Main structure of a slide-in server power supply; carries board, fan, inlet and handle. Millimetres: x from left side, y back from front, z from underside.
- Bay 68.5×41; key block above z35.5, left of x3.8, from y155.
- Fan 40×40×28 at x21.5 z20, holes 32 apart, blows forward; keep fingers out.
- Inlet body 19 wide, centred x56.1, z0.9–28.7; lamp hole 4.6 at x48.4 z34.6.
- Board underside z4; 4.2 standoff holes at x/y 29.8/35.3, 7/112.5, 59/71.3, 17.5/178.8, 55.5/167; 3.0 earth-stud hole 48/25.5.
- M3 handle screw, left side, y−4.8 z20; right ear's plate x42.2–43, neck z15.7–23.1, floor tenon y8–14.
- Cover's inner faces x67.2, z37.9; tongues 8 wide at y22, 94.5, 173; M3 screws x4.7 y67 (top), y11.3 z32.3 (right), y179 z20 (left).
- Latch arm passes above z36.5, right of x53.6.
- 75 N forward per ear, 50 N on inlet; 100,000 yearly.

Floor, left wall and front panel are one folding, so board, fan, inlet and handle share one earthed piece. It is 0.8 galvanised steel from a progressive die, which 100,000 a year pays for; bends have a 0.8 inside radius and 1 mm reliefs.

The fan leaves 1 mm of the bay's height, too little for sheet both above and below it, so the floor is cut away there. The panel in front keeps four windows between curved spokes as a finger guard.

The left handle ear is the wall itself, run forward 8.6. Beside its countersunk hole 3.1 mm² remains: 75 / 3.1 = 24 MPa.

The inlet leaves a strip only 1.4 wide at the panel's right edge. It widens to 2.3 at the fold, where the cord's pull bends it most.

A 6 high lip on the right has 8.6 wide slots for the cover's tongues. At the rear the left wall drops to z 34.7 from y 154, clear of the key block.

CAD program (FreeCAD, mm):

```python
"""Base."""

import math

import FreeCAD as App
import Part
from FreeCAD import Vector

WIDTH, LENGTH, HEIGHT = 68, 185, 38.7
SHEET, BEND_R, RELIEF, PLAY = 0.8, 0.8, 1, 0.1
BEND = SHEET + BEND_R
RIGHT, CEILING = WIDTH - SHEET, HEIGHT - SHEET  # inner faces of the cover
KEY_X, KEY_Y, KEY_Z = 4, 154, 34.7  # the step that keys the case to its bay
TONGUES_Y = (22, 94.5, 173)
TONGUE_W = 8
LIP_H, FLANGE_W, FLANGE_Y = 6, 9, 44  # laps of the base inside the cover
TOP_SCREW, SIDE_SCREW = (4.7, 67), (11.3, 32.3)
REAR_SCREW = (179, 20)  # in the left wall
SCREW_HOLE = 4.5
CLINCH_HOLE = 4.2
FLARE = 0.45  # depth of the countersinks
FAN = 40
FAN_DEPTH = 28
FAN_PITCH = 32
FAN_X = 21.5
FAN_Z = 20
BORE_R = 19.3
HUB_R = 10.7
BAY_X, BAY_Y = 42, SHEET + FAN_DEPTH + 0.4  # floor and top are cut away round the fan
RIVET_HOLE = 4.3  # passes the barbs of the fan rivets
HANDLE_W = 43
EAR_L = 8.6
EAR_H = 8.6
EAR_SCREW_Y = -4.8
EAR_Z = (FAN_Z - EAR_H / 2, FAN_Z + EAR_H / 2)
TENON_Y = (8, 14)
NECK_Z = 23.1
SLOT_PLAY = 0.2
INLET_X = 56.1
INLET_Z = 15.2
INLET_BODY = (19, 27)
STRIP_ROOT = 3.8  # the strip beside the inlet widens at its fold, to bear the pull of the plug
LAMP_X = 48.4
LAMP_Z = 34.6
LAMP_HOLE = 4.6
NOTCH_X = 53.6
NOTCH_Z = 36.5
MID_SCREWS = [(7, 112.5), (59, 71.3)]  # halve the span under the heavy parts
BOARD_SCREWS = [(29.8, 35.3), *MID_SCREWS, (17.5, 178.8), (55.5, 167)]
EARTH = (48, 25.5)
STUD_HOLE = 3
X, Y, Z = Vector(1, 0, 0), Vector(0, 1, 0), Vector(0, 0, 1)


def level(z):
    return App.Placement(Vector(0, 0, z), App.Rotation())


def side(x):
    return App.Placement(Vector(x, 0, 0), App.Rotation(Y, Z, X, "XYZ"))


def front(y):
    return App.Placement(Vector(0, y, 0), App.Rotation(X, Z, -Y, "XYZ"))


def outline(plane, *corners, t=SHEET):
    """A polygonal plate; a corner's third number is its radius."""
    wire = Part.makePolygon([Vector(c[0], c[1], 0) for c in (*corners, corners[0])])
    plate = Part.Face(wire).extrude(Z * t)
    for u, v, r in (c for c in corners if any(c[2:])):
        upright = [e for e in plate.Edges if all(math.hypot(p.X - u, p.Y - v) < 1e-6 for p in e.Vertexes)]
        plate = plate.makeFillet(r, upright)
    plate.Placement = plane
    return plate


def span(plane, u0, u1, v0, v1, r=0, t=SHEET):
    """A rectangular plate by its edges."""
    return outline(plane, (u0, v0, r), (u1, v0, r), (u1, v1, r), (u0, v1, r), t=t)


def pins(plane, diameter, *points):
    """Cylinders that reach one sheet to either side of a plane."""
    axis = plane.Rotation.multVec(Z)
    return [
        Part.makeCylinder(diameter / 2, 2 * SHEET, plane.multVec(Vector(u, v, -SHEET)), axis)
        for u, v in points
    ]


def fold(corner, along, leg, other_leg):
    """A square bend that runs along a sharp outer corner, between two legs."""
    centre = Vector(*corner) + (leg + other_leg) * BEND
    k = 0.5**0.5
    inner, outer = (
        [centre - leg * r, centre - (leg + other_leg) * (r * k), centre - other_leg * r]
        for r in (BEND_R, BEND)
    )
    wire = Part.Wire([
        Part.LineSegment(inner[0], outer[0]).toShape(),
        Part.Arc(*outer).toShape(),
        Part.LineSegment(outer[2], inner[2]).toShape(),
        Part.Arc(*reversed(inner)).toShape(),
    ])
    return Part.Face(wire).extrude(along)


FAN_HOLES = [(FAN_X + i * FAN_PITCH / 2, FAN_Z + k * FAN_PITCH / 2) for i in (-1, 1) for k in (-1, 1)]


def guard_windows():
    """Four windows between the hub and its curved spokes."""
    plane = front(SHEET)
    centre = (-FAN_PITCH / 2, 0.5)
    spoke = (
        pins(plane, 2 * 10.7, centre)[0]
        .cut(pins(plane, 2 * 9.5, centre))
        .common(span(plane, -FAN_PITCH / 2, 0, 0, FAN / 2))
        .fuse(span(plane, -FAN / 2, -FAN_PITCH / 2, 10, 11.2))
    )
    windows = (
        pins(plane, 2 * BORE_R, (0, 0))[0]
        .common(span(plane, -FAN / 2, FAN / 2, -18.8, 18.8))
        .fuse(span(plane, -10, 10, -18.8, 18.8, 0.4))
        .fuse(span(plane, -FAN_X, 20.9, -10, 10, 0.4))
        .cut(pins(plane, 2 * HUB_R, (0, 0)))
    )
    for angle in (0, 90, 180, 270):
        windows = windows.cut(spoke.rotated(Vector(0, 0, 0), Y, angle))
    return windows.translated(Vector(FAN_X, 0, FAN_Z))


edge = RIGHT - PLAY
inlet = (INLET_X - INLET_BODY[0] / 2 - PLAY, INLET_X + INLET_BODY[0] / 2 + PLAY)
inlet_top = INLET_Z + INLET_BODY[1] / 2 + PLAY
tab_z, lip_y, guard_x = 31, 12, 40.6

# floor
floor = (
    outline(
        level(0),
        (BEND, 2.6), (2.8, 2.6), (2.8, BAY_Y, 0.4), (BAY_X, BAY_Y, 3), (BAY_X, BEND), (WIDTH, BEND), (edge, 2.4),
        (edge, lip_y - RELIEF), (edge - 2, lip_y - RELIEF), (edge - 2, lip_y), (edge - BEND, lip_y),
        (edge - BEND, LENGTH), (BEND, LENGTH),
    )
    .cut(pins(level(0), CLINCH_HOLE, *BOARD_SCREWS))
    .cut(pins(level(0), STUD_HOLE, EARTH))
    # takes a tenon of the handle bracket
    .cut(span(level(0), BAY_X - 1, HANDLE_W + SLOT_PLAY, TENON_Y[0] - SLOT_PLAY, TENON_Y[1] + SLOT_PLAY))
)

# left wall with its handle ear
wall = outline(
    side(0),
    (0, BEND), (LENGTH, BEND), (LENGTH, KEY_Z - BEND), (KEY_Y - RELIEF, KEY_Z - BEND),
    (KEY_Y - RELIEF, CEILING - BEND), (FLANGE_Y - RELIEF, CEILING - BEND),
    (FLANGE_Y - RELIEF, CEILING), (0, CEILING, 0.5),
).fuse(span(side(0), -EAR_L, 2, *EAR_Z, 1))
for y, z in ((EAR_SCREW_Y, FAN_Z), REAR_SCREW):
    wall = wall.cut(pins(side(0), SCREW_HOLE, (y, z)))
    wall = wall.cut(Part.makeCone(SCREW_HOLE / 2 + FLARE, SCREW_HOLE / 2, FLARE, Vector(0, y, z), X))
base = floor.fuse([wall, fold((0, 2.6, 0), Y * (LENGTH - 2.6), X, Z)])

# flange under the cover
x, y = MID_SCREWS[0]
flange = (
    span(level(CEILING), BEND, FLANGE_W, FLANGE_Y, KEY_Y - RELIEF, t=-SHEET)
    .cut(pins(level(CEILING), CLINCH_HOLE, TOP_SCREW))
    .cut(span(level(CEILING), x - 3.7, FLANGE_W + 3, y - 4, y + 4, 2, t=-SHEET))  # room for the screwdriver
)
base = base.fuse([flange, fold((0, FLANGE_Y, CEILING), Y * (KEY_Y - RELIEF - FLANGE_Y), X, -Z)])

# ledge of the keying step
base = base.fuse([
    span(level(KEY_Z), BEND, KEY_X + SHEET, KEY_Y, LENGTH, t=-SHEET),
    fold((0, KEY_Y, KEY_Z), Y * (LENGTH - KEY_Y), X, -Z),
])

# lip with slots for the cover's tongues
base = base.fuse([
    span(side(edge), lip_y, LENGTH, BEND, LIP_H, t=-SHEET),
    fold((edge, lip_y, 0), Y * (LENGTH - lip_y), -X, Z),
])
for y in TONGUES_Y:
    base = base.cut(span(side(edge), y - TONGUE_W / 2 - 0.3, y + TONGUE_W / 2 + 0.3, 0, 2.2, t=-BEND))

# front panel
panel = (
    outline(
        front(SHEET),
        (1.1, 0, 1.5), (guard_x, 0, 1), (guard_x, 2), (BAY_X, 2), (BAY_X, BEND),
        (WIDTH, BEND), (WIDTH, STRIP_ROOT - 1), (edge, STRIP_ROOT),
        (edge, tab_z - RELIEF), (RIGHT - BEND, tab_z - RELIEF), (RIGHT - BEND, NOTCH_Z),
        (NOTCH_X, NOTCH_Z, 0.4), (NOTCH_X, CEILING, 0.5), (guard_x, CEILING, 0.4), (guard_x, FAN, 1.5),
        (2.4, FAN, 1.5), (2.4, CEILING), (1.1, CEILING),
    )
    .cut(pins(front(SHEET), RIVET_HOLE, *FAN_HOLES))
    .cut(pins(front(SHEET), LAMP_HOLE, (LAMP_X, LAMP_Z)))
    .cut(guard_windows())
    .cut(span(front(SHEET), BAY_X, HANDLE_W + SLOT_PLAY, EAR_Z[0] - RELIEF, NECK_Z + SLOT_PLAY))
    .cut(span(front(SHEET), *inlet, 0, inlet_top))
)
for z in (EAR_Z[0] - RELIEF, EAR_Z[1] + 0.5):
    panel = panel.cut(span(front(SHEET), BAY_X, HANDLE_W + BEND_R, z, z + RELIEF))
base = base.fuse(panel)
for x0, x1 in ((BAY_X, inlet[0]), (inlet[1], WIDTH)):
    base = base.fuse(fold((x0, 0, 0), X * (x1 - x0), Y, Z))

# tab for the side screw
tab = outline(
    side(RIGHT),
    (BEND, tab_z), (5, tab_z, 0.5), (5, 27.5, 1), (16.2, 27.5, 1), (16.2, NOTCH_Z, 1), (BEND, NOTCH_Z),
    t=-SHEET,
).cut(pins(side(RIGHT), CLINCH_HOLE, SIDE_SCREW))
base = base.fuse([tab, fold((RIGHT, 0, tab_z), Z * (NOTCH_Z - tab_z), -X, Y)])

result = base.removeSplitter()
Part.show(result)
```
